The left side unit of a 2 kg tracked rover needs a housing for its drive that also carries the wheels. Datum: the front wheels' axis at the rover's middle; x outward, y back, z up; mm.
- Body wall at x = 50.5, with M3 screws and seats 1.8 deep, at least 6.9 across, at (y, z) = (8, 17), (8, -17), (60, 17).
- Wheels start at x = 90. Pins of 4 at (54.25, -17.6), (100.75, -17.6), (77.5, 17.6); M4 front axle, a hex bolt with its head inside, at (-0.75, 1.3); the front wheel runs on an eccentric round it.
- An outer frame's spigots, 9 across, enter at (45, 8), (77.5, -16.5), (110, 16.5), within 0.3, each held by an M3 screw in an insert 4 long.
- Motor 35.8 × 50, lengthwise at x = 68, y = 72 to 122, with cooling fins to radius 23.4 on a clip 0.7 thick. Its mount has M3 screws at (126, ±15).
- A 35 hub turns at (155, 0); its gears need shutting in.
- A speed controller's shelf has 3 mm screws at (23, -13.5), (45, -13.5). A radio aerial, 1.9 across, rises through the deck at x = 57.5, y = 46.
- Track: inner face at z = 26.9, from x = 76 outward.
- Pull on a wheel up to 32 N; dust. Ten a year.

The frame is a PETG tray, open toward the body, so the drive goes in from that side. It prints on its outer wall with the axle seats upright, which keeps them round.

That wall is 6 mm thick and holds the wheel pins 5 mm deep. A hollow over the motor leaves 1.3 mm of air, 0.6 mm at the fins' clip, and 1.3 mm of wall. Of the three 1.5 mm deep spigot seats, the rear one is round, the front one a slot pointing at it, and the middle one clear, so scatter cannot jam the joint. Three 6.5 mm spigots meet the body.

Deck slots 4.4 mm wide cool the motor, and the slats arch over its fins. The four slots over the gears are blind, and two sills close the gaps above and below the motor mount. A skid 1.2 mm high stands 1.7 mm under the taut track and keeps a slack one off the arch.

CAD program (build123d, mm):

```python
"""Left inner frame."""

from functools import cache
from math import atan2, copysign, cos, degrees, dist, pi, radians, sin
from build123d import *

ADD, CUT, KEEP = Mode.ADD, Mode.SUBTRACT, Mode.INTERSECT
GAP = 0.3  # play of a printed fit
FIT = 0.1  # play in a reamed hole
LEAD_IN = 0.5
PITCH, LINKS, TEETH = 15.5, 32, 12
TRACK_X = 96
RUN = LINKS // 2 - TEETH // 2  # links in a straight run
PITCH_R = PITCH / 2 / sin(pi / TEETH)
WHEELBASE = RUN * PITCH
WHEEL_W = 12
ROAD_TEETH = 5
ROAD_R = ROAD_TEETH * PITCH / 2 / pi
ROAD_Z = ROAD_R - PITCH_R
ROAD_AXLES = [(3.5 * PITCH, ROAD_Z), (6.5 * PITCH, ROAD_Z), (WHEELBASE / 2, -ROAD_Z)]  # the third wheel carries the upper run
WHEEL_IN = TRACK_X - WHEEL_W / 2
BEARING = dict(bore=4, inner=6.9, shoulder=11.2, d=13)  # ball bearing 624
SPACER_L = 1.5
ROAD_PIN_SEAT = 5
AXLE_SEAT = BEARING["bore"] + 2 * FIT  # a printed hole that carries a pin or a front axle
THROW, THROW_ANGLE = 1.5, 30
FRONT_AXLE = -THROW * sin(radians(THROW_ANGLE)), THROW * cos(radians(THROW_ANGLE))
FRONT_AXLE_X = 81
M3_HOLE = 3.4
M3_HEAD = 6.2
INSERT_M3 = 4
M3_COARSE_HOLE = 3.6  # ISO 273 coarse, where a spigot locates the piece and the screws only clamp it
SPIGOT_FLOAT = 0.6  # further room in the seats that need not locate
M4_NUT = (7, 2.8)
PILOT_3 = 2.4
HULL_R = 24
WALL = 2.4
BODY_X = 50.5
ROOM_R = HULL_R - WALL
POSTS = [(8, 17), (8, -17), (60, 17)]  # screws of the inner frames
POST_D = 9
SPIGOT_D = 6.5
SPIGOT_L = 1.5
POST_FLOOR = 5
FRAME_X, FRAME_WALL = WHEEL_IN - SPACER_L, 6
FRAME_ROOM = FRAME_X - FRAME_WALL
VENT_X, VENT_Y, VENT_W, VENT_PITCH, VENTS, BROAD_BAR = 56, 18, 4.4, 7, 19, 6
GRILLE_R, GRILLE_H, GRILLE_PITCH, GRILLES = 13.5, 2.8, 4.3, 6
SLAT_DEPTH, BLIND_VENT_DEPTH, MOTOR_AIR, HEAD_SINK = 4.6, 3, 1.3, 2
ARCH_R, ARCH_ROOM, ARCH_BLEND, ARCH_Y = 26, 23.7, 10, (88, 116)
SKID_H, SKID_RAMP = 1.2, 10
AERIAL_X = 57.5
AERIAL_Y = 46
AERIAL_D = 1.9
PILLARS = [(45, 8), (WHEELBASE / 2, -16.5), (110, 16.5)]  # join the outer frame to the inner one
PILLAR_SPIGOT_D = 9
MOTOR_X, MOTOR_BACK = 68, 33  # from the rover's middle; from the rear axle
MOTOR_Y = WHEELBASE - MOTOR_BACK
MOTOR_D = 35.8
MOTOR_L = 50
GEAR_HUB_D = 35
MOUNT_T = 5
MOUNT_H = 38
MOUNT_EAR = 8
MOUNT_SCREW_Z = 15
MOUNT_SCREW_Y = MOTOR_Y + MOUNT_EAR / 2
ESC_Y = 34
ESC_SCREWS = 22
ESC_SCREW_Z = -13.5


def both(size):
    return -size, size


def around(middle, size):
    return middle - size / 2, middle + size / 2


def across(x):
    """A sketch plane whose coordinates are y and z; it extrudes toward +x."""
    return Plane.YZ.offset(x)


def facing(y):
    """A sketch plane whose coordinates are x and z; it extrudes toward the nose."""
    return Plane.XZ.offset(-y)


def block(xs, ys, zs, mode=ADD):
    with Locations(tuple(sum(span) / 2 for span in (xs, ys, zs))):
        Box(*(abs(b - a) for a, b in (xs, ys, zs)), mode=mode)


def rod(d, start, end, mode=ADD):
    way = Vector(end) - Vector(start)
    with Locations(Plane(origin=start, z_dir=way).location):
        Cylinder(d / 2, way.length, align=(Align.CENTER, Align.CENTER, Align.MIN), mode=mode)


def bore(d, start, end):
    rod(d, start, end, CUT)


def mouth(d, at, way):
    """The lead-in of a hole that runs from at along way."""
    with Locations(Plane(origin=at, z_dir=way).location):
        Cone(d / 2 + LEAD_IN, d / 2, LEAD_IN, align=(Align.CENTER, Align.CENTER, Align.MIN), mode=CUT)


def spigot_seats(places, d, face, depth):
    """Three seats in a side face: the last is round and locates, the farthest from it is a slot that points at it and clocks, the third stands clear."""
    *others, home = places
    clear, far = sorted(others, key=lambda place: dist(place, home))
    with BuildSketch(across(face)) as seats:
        with Locations(home):
            Circle(d / 2)
        with Locations(far):
            SlotOverall(d + SPIGOT_FLOAT, d, rotation=degrees(atan2(home[1] - far[1], home[0] - far[0])))
        with Locations(clear):
            Circle((d + SPIGOT_FLOAT) / 2)
    extrude(seats.sketch, amount=depth, dir=(-copysign(1, face), 0, 0), mode=CUT)


def hull_form(radius, x0, x1):
    """The hull's side outline, half-round about both axles."""
    with BuildPart() as form:
        with BuildSketch(across(x0)):
            with Locations((WHEELBASE / 2, 0)):
                SlotCenterToCenter(WHEELBASE, 2 * radius)
        extrude(amount=x1 - x0)
    return form.part


@cache
def make_left_inner_frame():
    vents = [VENT_Y + k * VENT_PITCH for k in range(VENTS) if k != BROAD_BAR]
    bulkhead, pad = (MOTOR_Y, MOTOR_Y + MOUNT_T), FRONT_AXLE_X - M4_NUT[1]
    with BuildPart() as frame:
        add(hull_form(HULL_R, BODY_X, FRAME_X))
        # the slats arch over the motor's heat sink
        with BuildPart():
            with BuildSketch(facing(ARCH_Y[1])) as arch:
                with Locations((MOTOR_X, 0)):
                    Circle(ARCH_R)
                    Rectangle(2 * (ARCH_R + 1), 2 * HULL_R)
                fillet(arch.vertices().filter_by(lambda v: v.Y > 0 and abs(v.X - MOTOR_X) < ARCH_R), ARCH_BLEND)
            extrude(amount=ARCH_Y[1] - ARCH_Y[0])
            block((VENT_X, FRAME_ROOM), ARCH_Y, (ROOM_R, ARCH_R + 1), KEEP)
        with BuildSketch(across(FRAME_ROOM)):  # a skid under the track keeps a slack run off the arch
            Polygon((ARCH_Y[0] - SKID_RAMP, HULL_R), (ARCH_Y[1] + SKID_RAMP, HULL_R), (ARCH_Y[1], HULL_R + SKID_H), (ARCH_Y[0], HULL_R + SKID_H), align=None)
        extrude(amount=FRAME_WALL)
        add(hull_form(ROOM_R, BODY_X, FRAME_ROOM), mode=CUT)
        with BuildPart():  # the slats of deck and nose are deeper than the wall
            add(hull_form(HULL_R - 1, BODY_X + WALL, FRAME_ROOM))
            add(hull_form(HULL_R - SLAT_DEPTH, BODY_X, FRAME_ROOM), mode=CUT)
            block((BODY_X, FRAME_ROOM), (-HULL_R, vents[-1] + VENT_W), both(HULL_R), KEEP)
            block((BODY_X, FRAME_ROOM), (POSTS[0][0], WHEELBASE), (-HULL_R, 0), CUT)
            block((BODY_X, VENT_X), (POSTS[0][0], MOTOR_Y), (0, HULL_R), CUT)
            bore(2 * ROOM_R, (BODY_X, WHEELBASE, 0), (FRAME_ROOM, WHEELBASE, 0))
        for s in (1, -1):  # with the motor mount, two sills shut the gears in
            block((BODY_X, FRAME_ROOM), bulkhead, (s * (MOUNT_H / 2 + GAP), s * ROOM_R))
        with BuildPart(mode=CUT):
            rod(2 * ARCH_ROOM, (MOTOR_X, ARCH_Y[0], 0), (MOTOR_X, ARCH_Y[1], 0))
            block((VENT_X, FRAME_ROOM), ARCH_Y, (0, ARCH_R), KEEP)
        for y in vents:  # deck vents; those over the gears are blind
            block((VENT_X, FRAME_ROOM), around(y, VENT_W), (HULL_R - BLIND_VENT_DEPTH if y > MOTOR_Y else 0, ARCH_R + 1), CUT)
        block((VENT_X, FRAME_ROOM), around(VENT_Y + BROAD_BAR * VENT_PITCH, VENT_W + 1), (-HULL_R, 0), CUT)  # drain
        with BuildSketch(facing(0)):  # nose grille
            with Locations((VENT_X + GRILLE_R, 0)):
                Circle(GRILLE_R)
                Rectangle(GRILLE_R, 2 * GRILLE_R, align=(Align.MIN, Align.CENTER))
            with Locations(((VENT_X + FRAME_ROOM) / 2, 0)):
                with GridLocations(1, GRILLE_PITCH, 1, GRILLES):
                    Rectangle(FRAME_ROOM - VENT_X, GRILLE_H, mode=KEEP)
        extrude(amount=HULL_R, mode=CUT)
        # seat of the aerial
        block((VENT_X, AERIAL_X + 2.4), around(AERIAL_Y, VENT_W), (ROOM_R, HULL_R))
        bore(AERIAL_D + GAP, (AERIAL_X, AERIAL_Y, ROOM_R), (AERIAL_X, AERIAL_Y, HULL_R))
        # posts whose spigots enter the body
        for y, z in POSTS:
            rod(POST_D + 0.6, (BODY_X, y, z), (FRAME_ROOM, y, z))
            block((BODY_X, FRAME_ROOM), around(y, POST_D + 0.6), (z, ROOM_R * z / abs(z)))
            rod(SPIGOT_D, (BODY_X - SPIGOT_L, y, z), (BODY_X, y, z))
        chamfer(frame.edges().group_by(Axis.X)[0], 0.4)
        for y, z in POSTS:
            bore(M3_COARSE_HOLE, (BODY_X - SPIGOT_L, y, z), (FRAME_X, y, z))
            bore(M3_HEAD, (BODY_X + POST_FLOOR, y, z), (FRAME_X, y, z))
        # outer wall: room for the motor and the gear's hub, seats of axles and pillars, screws of the mounts
        bore(MOTOR_D + 2 * MOTOR_AIR, (MOTOR_X, MOTOR_Y - MOTOR_L - 2, 0), (MOTOR_X, MOTOR_Y, 0))
        bore(GEAR_HUB_D + 1, (FRAME_ROOM, WHEELBASE, 0), (FRAME_X, WHEELBASE, 0))
        rod(2 * M4_NUT[0], (pad, *FRONT_AXLE), (FRAME_ROOM, *FRONT_AXLE))
        with BuildSketch(across(pad)):
            with Locations(FRONT_AXLE):
                RegularPolygon((M4_NUT[0] + GAP) / 2, 6, major_radius=False, rotation=90)
        extrude(amount=FRONT_AXLE_X - pad, mode=CUT)
        bore(AXLE_SEAT, (FRONT_AXLE_X, *FRONT_AXLE), (FRAME_X, *FRONT_AXLE))
        mouth(AXLE_SEAT, (FRONT_AXLE_X, *FRONT_AXLE), (1, 0, 0))
        for y, z in ROAD_AXLES:
            bore(AXLE_SEAT, (FRAME_X - ROAD_PIN_SEAT, y, z), (FRAME_X, y, z))
            bore(PILOT_3, (FRAME_ROOM, y, z), (FRAME_X, y, z))  # to drive the pin out
            mouth(AXLE_SEAT, (FRAME_X, y, z), (-1, 0, 0))
        spigot_seats(PILLARS, PILLAR_SPIGOT_D + GAP, FRAME_X, SPIGOT_L)
        for y, z in PILLARS:
            bore(INSERT_M3, (FRAME_ROOM, y, z), (FRAME_X, y, z))
        for y, z in [*[(MOUNT_SCREW_Y, z) for z in both(MOUNT_SCREW_Z)], *[(y, ESC_SCREW_Z) for y in around(ESC_Y, ESC_SCREWS)]]:
            bore(M3_HOLE, (FRAME_ROOM, y, z), (FRAME_X, y, z))
            bore(M3_HEAD, (FRAME_X - HEAD_SINK, y, z), (FRAME_X, y, z))
    return frame.part


result = make_left_inner_frame()
```
